Closes the vacuum end of a ceramic-insulated feedthrough by sealing the insulator to the live rod through it. Distances run from the insulator's end face, positive into vacuum.
- Insulator: alumina spigot 4.4 mm across from -1.9 to 0, bored 2.9. The cap stands on its end face. A 0.4 wire filler ring occupies -1.9 to -1.5.
- Rod: 2.6 across, nickel alloy matched to alumina, ending at 18.4. Leave at least 10 mm of it free for a wire contact.
- Rod filler: a ring of 0.3 wire, laid on the vacuum side.
- Braze clearance: 0.1 on diameter at both joints.
- Earthed shell: 8.6 bore, ending at 1.1. Keep 1.5 mm away for 500 V.
- Loads: 13 N along the rod, 25 N sideways at its end.
- Ultra-high vacuum, with bakes at 450 °C.
- Quantity: 2,000 a year, with little tooling money.

Both neighbours expand much like alumina, so Kovar is the natural choice, nickel plated for the filler. I turn it from bar: a drawn cup would need tools that 2,000 a year cannot repay.

A bell bored 4.5 mm laps the spigot by 1.5. Its 0.35 wall yields to the ceramic, and at 5.2 outside it stays 1.7 from the shell. Inside, the bore steps down to 3.8, and that step stands on the insulator's end. A 0.6 web joins the bell to a 4.5 tube, also 0.35 thick. The side load bends the tube where it leaves the web: 25 × 17.8 / 4.4 = 101 MPa, well under yield.

The end is 1.6 thick, with a 2.7 hole for the rod. A well 3.3 across and 0.6 deep holds the 0.3 wire ring and leaves 1.0 of braze. The cap ends at 5.5, so 12.9 of the rod stays free. The outer edge is rounded to 0.5.

The model, in build123d:

```python
"""Cap. z runs from the bell's mouth towards vacuum; the insulator's end face, the brief's zero, is at z = 1.5."""

from build123d import *

CAP_D = 4.5
CAP_R = 0.5
WALL, WEB = 0.35, 0.6  # the cap's wall, thin enough to flex; the step behind the cap's bell
CERAMIC_PLAY = 0.1
LEAD = 0.1
SPIGOT_D = 4.4
CAP_L, CAP_BORE_L, CAP_LAP = 7, 5.4, 1.5  # inside the shell the cap widens to a bell that laps the spigot
PIN_BORE, WELL_D, WELL_DEPTH = 2.7, 3.3, 0.6  # the cap's hole, and the well for the pin's braze ring
CAP_BORE = CAP_D - 2 * WALL
BELL_BORE, BELL_L = SPIGOT_D + CERAMIC_PLAY, CAP_LAP + WEB
BELL_D = BELL_BORE + 2 * WALL


def half_section(*points):
    """The face to revolve about z, from (diameter, z) corners."""
    with BuildSketch(Plane.XZ) as section:
        Polygon(*[(d / 2, z) for d, z in points], align=None)
    return section.sketch


def rims(part, z):
    """The circular edges at height z, smallest first."""
    return part.edges().filter_by(GeomType.CIRCLE).filter_by_position(Axis.Z, z - 0.01, z + 0.01).sort_by(SortBy.RADIUS)


with BuildPart() as cap:
    revolve(half_section((BELL_BORE, 0), (BELL_D, 0), (BELL_D, BELL_L), (CAP_D, BELL_L), (CAP_D, CAP_L), (0, CAP_L),
                         (0, CAP_BORE_L), (CAP_BORE, CAP_BORE_L), (CAP_BORE, CAP_LAP), (BELL_BORE, CAP_LAP)))
    fillet(rims(cap, CAP_L), CAP_R)
    chamfer(rims(cap, 0)[0], LEAD)
    with Locations((0, 0, CAP_L)):
        CounterBoreHole(PIN_BORE / 2, WELL_D / 2, WELL_DEPTH)

result = cap.part
```
